Design the support that holds the mower's engine over the deck, with its belts underneath.

Datum: crankshaft axis at the engine's mounting face; x right, y rearward, z up, in mm. The deck is at z −160. The engine has four M8 threads on a 203.2 circle at 45°. Engine, clutch and cooler weigh 42 kg; the pump's channel, 148 wide, joins at x 150 and adds 7. Allow 5 g sideways.

Keep free: pump belts, leaving to the right, 106 wide, z −10 to −46; blade belts, leaving to the rear; their idler, 86 across, at (−141, 137), up to z −100, which swings 15. The clutch under the engine reaches x −143. Its restraint post hangs by an M6 bolt at (−130, 0), and its lead leaves to the left through an 18 mm grommet at y 45, z −62.

Outdoors, oily. 300 a year.

One sheet folded into a bridge does it: a top 300 mm wide and 240 long, two legs, and feet turned 42 mm outward so that the deck bolts stay in reach. The legs also wall in the belts, and the rear stays open for the blade's.

Sideways, 49 kg at 5 g is 2.4 kN. Shared by two legs held at both ends, that bends each with 94 N·m. The right leg is weakest at its top, where a window 124 mm wide and 52 deep lets the pump belts out. The 116 mm left there, 4 mm thick, sees 304 MPa. So it is S355, as mild steel would yield.

The left leg has a notch from y 65 rearward, up to 74 mm above the deck, for the idler and its swing. That takes the foot's rear end too, so its second bolt moves forward to y 40.

Laser cutting gives every opening in the flat, then four folds. Powder coat.

CAD program (OpenSCAD, mm):

```openscad
// Engine stand. The crankshaft is at the origin. The legs wall the belts in: the right one has a window for the pump's, the left one a notch for the blade's idler.

$fn = 96;

CLEAR_6 = 6.6;
CLEAR_8 = 9;
CLEAR_10 = 11;
DECK_Z = 240;
ENGINE_Z = 400;
ENGINE_PCD = 203.2;
STAND_W = 300;
STAND_L = 240;
STAND_T = 4;
STAND_FOOT = 42;
STAND_BOLTS = [[-174, -96], [-174, 40], [174, -96], [174, 96]];
BELT_WINDOW = [124, 52, 16];  // wide, deep, and into the top
IDLER_NOTCH = [65, 70];  // from y, and high
LEAD_HOLE = [45, -62];  // y and z
TORQUE_POST_X = -130;
TAB_HOLE = 18;
CORNER_R = 8;  // corners of the window and the notch

half = STAND_W / 2;
low = DECK_Z - ENGINE_Z + STAND_T;
wide = BELT_WINDOW[0];
deep = BELT_WINDOW[1];
inward = BELT_WINDOW[2];
notch_y = IDLER_NOTCH[0];
notch_h = IDLER_NOTCH[1];
eps = 1;

function polar(r, angle) = [r * cos(angle), r * sin(angle)];

function circle_of(pcd, count, start = 0) =
    [for (k = [0 : count - 1]) polar(pcd / 2, start + 360 * k / count)];

function arc(centre, r, from, to, steps = 24) =
    [for (k = [0 : steps]) centre + polar(r, from + (to - from) * k / steps)];

ENGINE_BOLTS = circle_of(ENGINE_PCD, 4, 45);

// The section of the bent sheet, x and z. Inside the bends the radius is STAND_T.
module strip() {
    foot_bend = [half + STAND_T, low + STAND_T];
    top_bend = [half - 2 * STAND_T, -2 * STAND_T];
    for (side = [0, 1])
        mirror([side, 0])
            polygon(concat(
                [[half + STAND_FOOT, low]],
                arc(foot_bend, STAND_T, 270, 180),
                arc(top_bend, 2 * STAND_T, 0, 90),
                [[0, 0], [0, -STAND_T]],
                arc(top_bend, STAND_T, 90, 0),
                arc(foot_bend, 2 * STAND_T, 180, 270),
                [[half + STAND_FOOT, low - STAND_T]]
            ));
}

// y and z
module belt_window() {
    hull() {
        for (side = [-1, 1])
            translate([side * (wide / 2 - CORNER_R), CORNER_R - deep])
                circle(CORNER_R);
        translate([-wide / 2, 0])
            square([wide, eps]);
    }
}

// y and z
module idler_notch() {
    hull() {
        translate([notch_y + CORNER_R, low + notch_h - CORNER_R])
            circle(CORNER_R);
        translate([notch_y, low - 10])
            square([STAND_L - notch_y, 1]);
        translate([STAND_L - 1, low - 10])
            square([1, notch_h + 10]);
    }
}

module holes(d, places) {
    for (p = places)
        translate([p[0], p[1], low - STAND_T - eps])
            cylinder(d = d, h = STAND_T - low + 2 * eps);
}

difference() {
    rotate([90, 0, 0])
        linear_extrude(STAND_L, center = true)
            strip();

    translate([half, 0, 0])
        rotate([90, 0, 90])
            linear_extrude(2 * inward, center = true)
                belt_window();

    translate([-half, 0, 0])
        rotate([90, 0, 90])
            linear_extrude(2 * (STAND_FOOT + 1), center = true)
                idler_notch();

    translate([-half, LEAD_HOLE[0], LEAD_HOLE[1]])
        rotate([0, 90, 0])
            cylinder(d = TAB_HOLE, h = 3 * STAND_T, center = true);

    holes(110, [[0, 0]]);
    holes(CLEAR_8, ENGINE_BOLTS);
    holes(CLEAR_10, STAND_BOLTS);
    holes(CLEAR_6, [[TORQUE_POST_X, 0]]);
}
```
